- Closes the top of a robot's neck round the turning hub of its head, and holds the shaft seal.
- Datum: the neck's top face, 109 mm in diameter inside the 1 mm chamfer of the 111 mm neck, with an internal thread M100 x 1.5, 9 mm deep.
- Hub: 55 mm in diameter, turning slowly both ways. Its flange, 80 mm across, lies between 16 and 23 mm above the datum.
- The head's underside is at 23 mm and must not touch.
- Seal: 55 x 72 x 8 mm, with its lower face 6 mm above the datum.
- Load: the seal's drag and a visitor's hand.
- Dust must stay out. The outside is in plain view.
- 150 pieces a year.

Every neighbour is round and on one axis, so this is a turned part. Aluminium gives a sound M100 thread and takes the powder coat that a visible piece needs.

The top ends at 22 mm, 1 mm below the head. A recess 84 mm across takes in the hub's flange with 2 mm all round and 1.5 mm below. Dust has to pass this bent gap before it meets the seal.

The seal sits in a 72 mm bore on a shoulder at 6 mm. Below it the bore is 61 mm, 3 mm clear of the hub.

A 2.5 mm relief behind the thread lets the cap seat on the neck's face, and leaves 6.5 mm of thread. The seal drags both ways, so the thread is secured with thread locker. The outside steps from 109 to 106 mm above the joint.

The part in CadQuery (millimetres):

```python
"""Neck cap."""

import cadquery as cq

LEAD_IN = 0.5
NECK_TOP_D = 111
NECK_TOP = 1067
NECK_THREAD = 100
NECK_THREAD_L = 9
RELIEF_W, RELIEF_D = 2.5, NECK_THREAD - 2.4  # thread relief
NECK_CAP_D, HEAD_Z, HEAD_GAP = 106, 1090, 1
PAN_SEAL = (55, 72, 8)
HUB_FLANGE_D = 80
HUB_FLANGE_T = 7


def spun(profile):
    """Revolves an outline of (radius, height) about z."""
    return cq.Workplane("XZ").polyline(profile).close().revolve(360, (0, 0, 0), (0, 1, 0))


C = LEAD_IN
CAP_H = HEAD_Z - HEAD_GAP - NECK_TOP
SEAL_Z = HEAD_Z - HUB_FLANGE_T - 2 - PAN_SEAL[2]
NECK_CAP_PROFILE = [
    (PAN_SEAL[0] / 2 + 3, -NECK_THREAD_L), (NECK_THREAD / 2 - 1, -NECK_THREAD_L), (NECK_THREAD / 2, 1 - NECK_THREAD_L), (NECK_THREAD / 2, -RELIEF_W),
    (RELIEF_D / 2, -RELIEF_W), (RELIEF_D / 2, 0), (NECK_TOP_D / 2 - 1, 0), (NECK_TOP_D / 2 - 1, 1), (NECK_CAP_D / 2, 3), (NECK_CAP_D / 2, CAP_H - C),
    (NECK_CAP_D / 2 - C, CAP_H), (HUB_FLANGE_D / 2 + 2, CAP_H), (HUB_FLANGE_D / 2 + 2, SEAL_Z + PAN_SEAL[2] + C - NECK_TOP),
    (PAN_SEAL[1] / 2 + C, SEAL_Z + PAN_SEAL[2] + C - NECK_TOP), (PAN_SEAL[1] / 2, SEAL_Z + PAN_SEAL[2] - C - NECK_TOP),
    (PAN_SEAL[1] / 2, SEAL_Z - NECK_TOP), (PAN_SEAL[0] / 2 + 3, SEAL_Z - NECK_TOP),
]

result = spun(NECK_CAP_PROFILE)
```
